We bring RF into a vacuum chamber on a 6 mm copper rod, and this part holds the rod clear of earthed metal. The worst voltage is 3.1 kV peak, at 13.56 MHz. Quantity: 100 a year.

Measure from the outer face of the steel port. The port has a 20 mm bore that runs 20 mm inward to the chamber's inner wall, and an O-ring of 22 × 2.5 mm in a face groove of up to 29 mm diameter. Outside, an earthed can leaves a pocket 32.4 mm wide and 8.15 deep; beyond that its bore is 26 mm.

The rod has a flat collar on the air side, 16 mm across with two flats at 14. Disc springs 12.5 mm across, under a nut on the vacuum side, pull it in with 450 N. The rod must seal too. Air presses the whole feedthrough inward with about 50 N. Expect oxygen plasma inside, and some heat along the rod.

Vacuum, plasma, heat and a steady 450 N rule out most plastics; PTFE would creep under the springs. Machinable ceramic bears all four, and is turned from rod without firing, which suits 100 a year.

A head of 32 × 8 mm fills the can's pocket and covers the port's O-ring. The sleeve below is 19.7 mm in diameter, an easy fit in the bore, and 30 long. It passes 20 mm of steel and stands 10 mm into the chamber, so a spark creeping from the wall to the springs has about 13 mm of surface to cross. On the air side, 5 mm lie between the rod's collar and the can.

The rod's hole is 6.2 mm. At its outer end a recess of 11.4 mm, 1.52 deep, takes a 6 × 2 O-ring, which the collar squeezes by 24%. The collar then rests on about 88 mm² of ceramic: 450 / 88 = 5 MPa, in compression, which ceramic takes best.

The model, in OpenSCAD:

```openscad
// Feedthrough insulator.

$fn = 96;

CHAMFER = 1;
RF_BORE = 20;
SLEEVE_D = RF_BORE - 0.3;
SLEEVE_L = 30;
SLEEVE_HEAD_D = 32;
SLEEVE_HEAD_H = 8;
ROD_D = 6;
ROD_PLAY = 0.2;
ROD_SEAL = [6, 2];

eps = 0.01;

// Outside diameter and depth of the face groove for an O-ring [bore, cord]: 24% squeeze, 77% fill.
function seal_groove(seal) = [seal[0] + 2.7 * seal[1], 0.76 * seal[1]];

module feedthrough_insulator() {
    groove = seal_groove(ROD_SEAL);
    groove_d = groove[0];
    groove_h = groove[1];

    difference() {
        union() {
            cylinder(d = SLEEVE_HEAD_D, h = SLEEVE_HEAD_H);
            translate([0, 0, -SLEEVE_L + CHAMFER])
                cylinder(d = SLEEVE_D, h = SLEEVE_L - CHAMFER + eps);
            translate([0, 0, -SLEEVE_L])
                cylinder(d1 = SLEEVE_D - 2 * CHAMFER, d2 = SLEEVE_D, h = CHAMFER);
        }
        translate([0, 0, -SLEEVE_L - eps])
            cylinder(d = ROD_D + ROD_PLAY, h = SLEEVE_L + SLEEVE_HEAD_H + 2 * eps);
        translate([0, 0, SLEEVE_HEAD_H - groove_h])
            cylinder(d = groove_d, h = groove_h + eps);
    }
}

feedthrough_insulator();
```
